Hold a 1.2 kg safety scanner upside down at the corner of a mobile robot, and shield its plastic hood from shoes and pallets without blocking its 270° forward view. Take u outward and v sideways from the scanner's axis, and z from the floor: its metal body is 102 mm wide, from u −50 to 56 and z 190 to 234, with M5 threads in both flanks at (u, z) = (−32, 207), (10, 207), (−20, 221) and (10, 221); the hood below, 47 mm in radius about u 4, reaches down to z 131, and plugs leave rearward above z 238. The supporting arm's face is at u −66, with M5 nuts at v ±25, z 200 and 224. A wheel slides out past it, so everything must stay 130 mm from an axle line at z 127 that passes 191 mm from the scanner's axis, on the side of negative u and v, at 45° to both; 200 a year.

The scanner needs a grip on both flanks and a guard below, joined only behind the hood, where it doesn't look. One blank of 3 mm S235, laser-cut and folded three times, gives all of that.

- Two cheeks, 44 mm high, cover the body from z 190 to 234 and leave the hood and the plugs free. They stand 102.6 mm apart, 0.3 mm clear at each flank.
- A stem 40 mm wide drops from the back to the foot. Seen from the hood it hides about 17° either side of straight back, inside the 90° blind sector.
- The foot ends in a disc 116 mm across at z 117 to 120. It reaches 11 mm beyond the hood all round, so a shoe meets steel first.
- The back's lower corners are cut away beyond v ±42 up to z 200. With the narrow stem, this keeps the 130 mm that the wheel needs. With both corners cut, the blank can be folded from either face.

All holes are 5.5 mm, and the piece is powder-coated.

The part in FreeCAD (millimetres):

```python
"""Scanner cradle. Cheeks that hold the scanner, and a foot that guards its hood."""

import FreeCAD as App
import Part
from FreeCAD import Vector

STEEL = 3
SCANNER_W = 102
SCANNER_ZS = (131, 190, 234, 283)
SCANNER_SCREWS = ((-32, 207), (10, 207), (-20, 221), (10, 221))
CAP_W = 116
CAP_NOSE = 4
CRADLE_PLAY = 0.3
OUTRIGGER_FACE = -66
CRADLE_NOTCH = (84, -53, 200)
GUARD_Z, CRADLE_STEM, CRADLE_FRONT, CRADLE_SCREWS = 117, 40, 22, ((-25, 200), (25, 200), (-25, 224), (25, 224))
CLEAR = {3: 3.4, 4: 4.5, 5: 5.5, 6: 6.6, 8: 9}  # ISO 273 medium


def bent(normal, points, t):
    """Section of sheet that lies to the left of the points, bent to an inside radius of its thickness.

    The points turn left at each bend, seen against the normal.
    """
    ways = [(b - a).normalize() for a, b in zip(points, points[1:])]
    lefts = [normal.cross(w) for w in ways]
    sides = []
    for depth, radius in ((0, 2 * t), (t, t)):
        side = []
        start = points[0] + lefts[0] * depth
        for p, a, b in zip(points[1:], lefts, lefts[1:]):
            centre = p + (a + b) * (2 * t / (1 + a.dot(b)))
            first, last = centre - a * radius, centre - b * radius
            middle = centre - (a + b).normalize() * radius
            side.append(Part.LineSegment(start, first).toShape())
            side.append(Part.Arc(first, middle, last).toShape())
            start = last
        side.append(Part.LineSegment(start, points[-1] + lefts[-1] * depth).toShape())
        sides.append(side)
    outer, inner = sides
    head = Part.LineSegment(points[0] + lefts[0] * t, points[0]).toShape()
    tail = Part.LineSegment(points[-1], points[-1] + lefts[-1] * t).toShape()
    return Part.Face(Part.Wire([*outer, tail, *inner[::-1], head]))


half, low, high = SCANNER_W / 2 + STEEL + CRADLE_PLAY, SCANNER_ZS[1], SCANNER_ZS[2]

cheeks = bent(
    Vector(0, 0, 1),
    [Vector(CRADLE_FRONT, half, low), Vector(OUTRIGGER_FACE, half, low),
     Vector(OUTRIGGER_FACE, -half, low), Vector(CRADLE_FRONT, -half, low)],
    STEEL,
).extrude(Vector(0, 0, high - low))
front = [e for e in cheeks.Edges
         if e.CenterOfMass.x > CRADLE_FRONT - 0.01 and e.BoundBox.YLength > STEEL / 2]
cheeks = cheeks.makeFillet(6, front)

notches = [
    Part.makeBox(half, half, half,
                 Vector(CRADLE_NOTCH[1] - half, side * (CRADLE_NOTCH[0] + half) / 2 - half / 2, CRADLE_NOTCH[2] - half))
    for side in (-1, 1)
]
cheeks = cheeks.cut(notches)

stem = bent(
    Vector(0, -1, 0),
    [Vector(OUTRIGGER_FACE, -CRADLE_STEM / 2, low), Vector(OUTRIGGER_FACE, -CRADLE_STEM / 2, GUARD_Z),
     Vector(0, -CRADLE_STEM / 2, GUARD_Z)],
    STEEL,
).extrude(Vector(0, CRADLE_STEM, 0))
guard = Part.makeCylinder(CAP_W / 2, STEEL, Vector(CAP_NOSE, 0, GUARD_Z))
cradle = cheeks.multiFuse([stem, guard]).removeSplitter()

holes = [Part.makeCylinder(CLEAR[5] / 2, STEEL, Vector(OUTRIGGER_FACE, y, z), Vector(1, 0, 0))
         for y, z in CRADLE_SCREWS]
holes += [Part.makeCylinder(CLEAR[5] / 2, 2 * half, Vector(x, -half, z), Vector(0, 1, 0))
          for x, z in SCANNER_SCREWS]
cradle = cradle.cut(holes).removeSplitter()

result = cradle
Part.show(result)
```
